- Job: divide a drilling machine's coolant tank so that chips settle before the coolant reaches the pump's strainer.
- Tank: open trough of 2 mm stainless steel 304. Datum is the inside of its left end, on the tank's underside.
- Inside it is 566 long and 346 wide. The floor's top is at 2, the rim at 220, and the floor bends up into the long sides with an inside radius of 2.
- The return hose ends 13 from the left end and 190 above the datum.
- The strainer, 70 in diameter, stands with its middle 313 from the left end.
- Flow: 25 L/min of water-based coolant with steel and iron chips.
- Load: the liquid's pressure when one side is empty.
- The tank is lifted out and shovelled clean.
- 40 a year.

The weir only has to hold back slow liquid, so it is a flat plate, laser-cut from the tank's own 2 mm stainless 304 and welded in. Like metal and like thickness make the seam easy, and nothing rusts under coolant.

It is 346 wide to fill the trough. Its corners have a radius of 2, so the lower ones sit in the tank's bends without a gap.

The top edge is at 150. At 25 L/min the coolant runs over it about 8 mm deep, which leaves some 60 mm to the rim and keeps the hose's end clear. Placed 172 mm from the left end, the plate closes off 172 x 346 x 148 mm, or 8.8 L. The flow takes about 21 s to pass through, and chips sink in that time. With one side empty the liquid pushes with only about 37 N, so the plate needs no fold or rib.

The laser leaves the edges square, and a square top edge can cut a hand that cleans out the tank. So the deburring brush breaks the edges of both faces by 0.3 mm, all round, before the plate is welded in. The middle 1.4 mm of its thickness still meets the tank's floor and sides.

The model, in build123d:

```python
"""Tank weir. z counts from the tank's underside. x = 0 is the middle of the plate's thickness,
173 from the inside of the tank's left end, and y = 0 the middle of the tank's width."""

from build123d import *

SHEET = 2
TANK_Y = (-950, -600)
WEIR_H = 150
BRUSHED_EDGE = 0.3  # what the deburring brush takes off the cut edges


def about(width, middle=0):
    return middle - width / 2, middle + width / 2


def extent(span):
    return span[1] - span[0]


def block(xs, ys, zs, mode=Mode.ADD, r=0, along=Axis.Z):
    """A box between the given sizes, its edges along one axis rounded."""
    (x0, x1), (y0, y1), (z0, z1) = sorted(xs), sorted(ys), sorted(zs)
    box = Solid.make_box(x1 - x0, y1 - y0, z1 - z0, Plane((x0, y0, z0)))
    add(box.fillet(r, box.edges().filter_by(along)) if r else box, mode=mode)


def tank_wall(high):
    block(about(SHEET), about(extent(TANK_Y) - 2 * SHEET), (SHEET, high), r=SHEET, along=Axis.X)


with BuildPart() as weir:
    tank_wall(WEIR_H)
    chamfer(weir.edges().group_by(Axis.X)[0] + weir.edges().group_by(Axis.X)[-1], BRUSHED_EDGE)  # all round both faces, for the hand that cleans the tank

result = weir.part
```
